If an overhead carriage runs toward an open rail end, a post on its frame must meet a rubber buffer and stop it. The post stands on the flat top of a 40 mm square stainless tube with a 2 mm wall. The face that meets the buffer is 95 mm inboard of the axle. The buffer is 30 mm across, with its centre 106.6 mm above the tube and in line with the tube's middle. When the way is open, parts of the raised gate hang 134 mm above the tube, and the post must pass under them with a closing plug 4 mm thick on top. Worst case, one post takes the whole 1.1 kN. Wet air with fertiliser; 1,200 a year.

The post is a short cantilever with the blow near its top: 1,100 N × 106.6 mm = 117 N m at the foot. A 30 × 30 × 2 mm square tube with rounded corners has a section modulus of about 1,890 mm³, so the stress is 62 MPa, well within stainless 304. A solid bar would only add moving mass.

The 30 mm width matches the buffer and leaves 5 mm of the 40 mm tube on each side for the weld. A flat face also loads the rubber squarely, which a round post would not.

At 120 mm the post covers all but the top 2 mm of the buffer. With its plug it reaches 124 mm and passes 10 mm under the raised gate.

There are no holes or bends. The tube is sawn square at both ends, TIG welded to the frame, and passivated with it.

CAD program (CadQuery, mm):

```python
"""Striker."""

import cadquery as cq

# Square tube
w = 30
h = 30
wall = 2
length = 120


def corner_radius(wall):
    """Structural hollow sections to EN 10219 are rounder than thin precision tube."""
    return 2 * wall if wall >= 3 else wall + 0.5


outer = cq.Workplane("XY").rect(w, h).extrude(length).edges("|Z").fillet(corner_radius(wall))
inner = (
    cq.Workplane("XY")
    .rect(w - 2 * wall, h - 2 * wall)
    .extrude(length)
    .edges("|Z")
    .fillet(corner_radius(wall) - wall)
)

result = outer.cut(inner)
```
